On the outer face of a robot's lower arm, a 44 mm bore leads in to the screw that holds the shoulder reducer's input gear. It needs a lid. Fitters open it only when that drive is changed, and it must otherwise keep oil mist out and stray grease in.

Round the bore the arm has a flat milled seat, 92 across and 8 below the surrounding hub face. The casting there can be tapped. The joint is bedded in sealing compound. There is no pressure behind the lid and no load on it apart from knocks. We need 1,000 a year.

Nothing loads this lid, so it is a flat disc, laser-cut from 6 mm mild steel and painted with the arm's colour. At that thickness it shrugs off knocks and stays flat between its screws.

The disc is 88 across, which leaves 2 mm all round in the 92 seat, so it drops in without fitting. It lies 2 mm below the hub's face, which shields its edge.

The disc can't be prised out of its compound: it lies flat on the seat, and no blade gets under it from a 2 mm gap. So it has two M6 threads right through, opposite each other on the 64 circle and each midway between two screw holes. Two of the lid's own screws, turned into them, then jack it off the seat.

Over the 44 mm bore it keeps a sealing land 22 mm wide. Six M6 screws sit on a 64 circle, near the middle of that land, so compound can close on both sides of every hole. The holes are 6.6 mm and come from the same laser cut; only the two jacking threads are tapped afterwards.

The model, in CadQuery:

```python
"""Hub cap."""

import cadquery as cq

CLEARANCE = {3: 3.4, 4: 4.5, 5: 5.5, 6: 6.6, 8: 9, 10: 11, 12: 13.5, 16: 17.5, 20: 22}
HUB_CAP = (88, 272, 64)  # diameter, seat, screw circle
BRACKET_THICK = 6
HUB_CAP_SCREWS = 6

cap = (
    cq.Workplane("XY")
    .circle(HUB_CAP[0] / 2)
    .extrude(BRACKET_THICK)
    .faces(">Z")
    .workplane(origin=(0, 0, BRACKET_THICK))
    .polarArray(HUB_CAP[2] / 2, 0, 360, 6)
    .hole(CLEARANCE[HUB_CAP_SCREWS])
)

# Two of its screws in these M6 threads, drawn at their full diameter, jack the cap off its seat
cap = (
    cap.faces(">Z")
    .workplane(origin=(0, 0, BRACKET_THICK))
    .polarArray(HUB_CAP[2] / 2, 90, 360, 2)
    .hole(HUB_CAP_SCREWS)
)

result = cap
```
